Design the moving table of a compact air slide. Datum: x from its centre line, y from its rear end, z from the body's underside.

It runs on two rows of 3 mm balls centred at x ±13.1, z 22.5, which touch at 45° with up to 120 N each. The ball cages need 0.6 mm beside those lines. The body's walls stand at x ±13.6, and its floor rises to z 18 below. It goes in from the rear, nose first, between the loaded cages.

The working face is at z 27 and takes 930 N in the middle. Tooling uses M4 with 7 mm centring sleeves, 1.6 deep, at y 9.7, 19.7, 49.7 and 59.7. At y 29.7 and 39.7, M4 cap screws must pass down to the bracket; a cap with an 8 mm flange closes each hole later.

A stop block bolts to the rear end and a yoke to the front, 66 mm apart, each with two M3 at x ±6.7, z 22.3. Yearly need: 3,000.

Tooling face and both raceways belong in one piece, so that no joint disturbs their alignment. It is milled from 420 stainless, drilled and tapped soft, hardened by induction along the raceways only, and then ground.

The body is 25 mm wide, which leaves 0.6 mm to the ball lines for the cages. A lip 26.4 mm wide and 1.8 mm thick closes the gap over the balls to 0.4 mm at each wall. At 8.5 mm thick, the belly passes 0.5 mm over the floor.

Each raceway is a gothic arch of 1.56 mm radius with a relief at its root for the wheel. Cones of 3.8 mm at the nose gather the balls as it slides in.

The M4 threads go right through under their seats and start with a countersink. The access holes are 7.5 mm, enough for the 7 mm screw head, under an 8 mm recess 1.2 mm deep for the cap's flange.

The part in OpenSCAD (millimetres):

```openscad
// Carriage.

$fn = 96;

PITCH = 0.5;  // M3
TAP_LEAD = 2.5;  // pitches that a tap goes past the full thread; each _TAPPED size is full thread
GRID = 10;  // tooling grid, with seats for 7 H7 centring sleeves
SEAT_D = 7;
SEAT_DEPTH = 1.6;
LEAD = 0.3;  // lead-in
BREAK = 0.2;  // broken edge
POINT = 0.5 / tan(70);  // length of a drill's point, by diameter
CONE = 30;  // half angle of the cones at the raceways' ends
CARRIAGE_L = 66;
CARRIAGE_W = 26.4;
CARRIAGE_T = 8.5;
TABLE_Z = 27;
FIRST_HOLE = 9.7;
ACCESS_D = 8;
ACCESS_THROUGH = 7.5;  // passes a knurled ISO 4762 M4 head
ACCESS_RECESS = 1.2;  // for the hole cap's flange
THREAD_MOUTH = 4.6;  // countersink in the floor of a centring seat
FLANK_X = 12.5;
LIP_T = 1.8;
BALL_D = 3;
BALL_X = 13.1;
BALL_Z = 22.5;
// gothic arch: radius of a flank and angle of contact; 930 N on the table's middle gives 2200 MPa
ARCH_R = 0.52 * BALL_D;
CONTACT = 45;
RELIEF_W = 1;  // wheel relief along the root
RELIEF_DEPTH = 1.8;  // from the ball's centre
ENTRY_D = 3.8;  // cone that leads the balls into a raceway
END_SCREW_X = 6.7;
END_SCREW_Z = 22.3;
END_TAPPED = 5.2;
TABLE_HOLES = [for (i = [0, 1, 4, 5]) FIRST_HOLE + GRID * i];
ACCESS_HOLES = [for (i = [2, 3]) FIRST_HOLE + GRID * i];
END_SCREWS = [[-END_SCREW_X, END_SCREW_Z], [END_SCREW_X, END_SCREW_Z]];
CONE_RUN = 1 / tan(CONE);
FORWARD = [-90, 0, 0];
REARWARD = [90, 0, 0];
EPS = 0.01;  // overlap of a cutter with the face that it opens

function polar(radius, angle) = radius * [cos(angle), sin(angle)];

// A place on a cross section, with its z axis along the slide.
module at(xz, y, way = FORWARD) {
    translate([xz[0], y, xz[1]]) rotate(way) children();
}

function core(thread) = thread - PITCH;

// How deep the tap goes for that much full thread.
function tap_tip(tapped) = tapped + TAP_LEAD * PITCH;

// How deep the tapping drill goes under a blind thread.
function tap_depth(tapped) = tap_tip(tapped) + 2 * PITCH;

// Cutter for a stepped hole [diameter, depth] that goes down from z = 0,
// with a chamfer at its mouth; a drilled one ends in the drill's point.
module hole(steps, mouth = 0, drilled = false) {
    last = steps[len(steps) - 1];
    rim = steps[0][0] / 2 + mouth + EPS;
    rotate_extrude()
        polygon(concat(
            [[0, EPS], [rim, EPS]],
            [for (i = [0 : len(steps) - 1], end = [0, 1])
                [steps[i][0] / 2, -(end == 1 ? steps[i][1] : i == 0 ? mouth : steps[i - 1][1])]],
            [[0, -last[1] - (drilled ? POINT * last[0] : 0)]]
        ));
}

module tapped_hole(thread, tapped) {
    hole([[thread, tap_tip(tapped)], [core(thread), tap_depth(tapped)]], drilled = true);
}

// A gothic arch about its ball's centre, with the relief at its root; it opens toward -x.
module raceway_section() {
    intersection() {
        translate(polar(BALL_D / 2 - ARCH_R, CONTACT)) circle(ARCH_R);
        translate(polar(BALL_D / 2 - ARCH_R, -CONTACT)) circle(ARCH_R);
    }
    translate([0, -RELIEF_W / 2]) square([RELIEF_DEPTH, RELIEF_W]);
}

// Cutter for the cone at a raceway's end, going down from z = 0.
module raceway_entry() {
    run = ENTRY_D / 2 * CONE_RUN;
    translate([0, 0, -run])
        cylinder(h = run + EPS, r1 = 0, r2 = ENTRY_D / 2 + EPS / CONE_RUN);
}

module carriage_section() {
    bottom = TABLE_Z - CARRIAGE_T;
    difference() {
        union() {
            translate([-CARRIAGE_W / 2, TABLE_Z - LIP_T]) square([CARRIAGE_W, LIP_T]);
            polygon([
                [-FLANK_X + 2 * LEAD, bottom],
                [FLANK_X - 2 * LEAD, bottom],
                [FLANK_X, bottom + 2 * LEAD],
                [FLANK_X, TABLE_Z],
                [-FLANK_X, TABLE_Z],
                [-FLANK_X, bottom + 2 * LEAD]
            ]);
        }
        translate([-BALL_X, BALL_Z]) raceway_section();
        translate([BALL_X, BALL_Z]) rotate(180) raceway_section();
    }
}

module carriage() {
    difference() {
        translate([0, CARRIAGE_L, 0]) rotate(REARWARD)
            linear_extrude(CARRIAGE_L) carriage_section();
        for (side = [-1, 1])
            at([side * BALL_X, BALL_Z], CARRIAGE_L) raceway_entry();
        for (y = TABLE_HOLES) {
            translate([0, y, TABLE_Z])
                hole([[SEAT_D, SEAT_DEPTH]], mouth = BREAK);
            translate([0, y, TABLE_Z - SEAT_DEPTH])
                hole([[4, CARRIAGE_T]], mouth = (THREAD_MOUTH - 4) / 2);
        }
        for (y = ACCESS_HOLES)
            translate([0, y, TABLE_Z])
                hole([[ACCESS_D, ACCESS_RECESS], [ACCESS_THROUGH, CARRIAGE_T + EPS]]);
        for (p = END_SCREWS) {
            at(p, 0, REARWARD) tapped_hole(3, END_TAPPED);
            at(p, CARRIAGE_L, FORWARD) tapped_hole(3, END_TAPPED);
        }
    }
}

carriage();
```
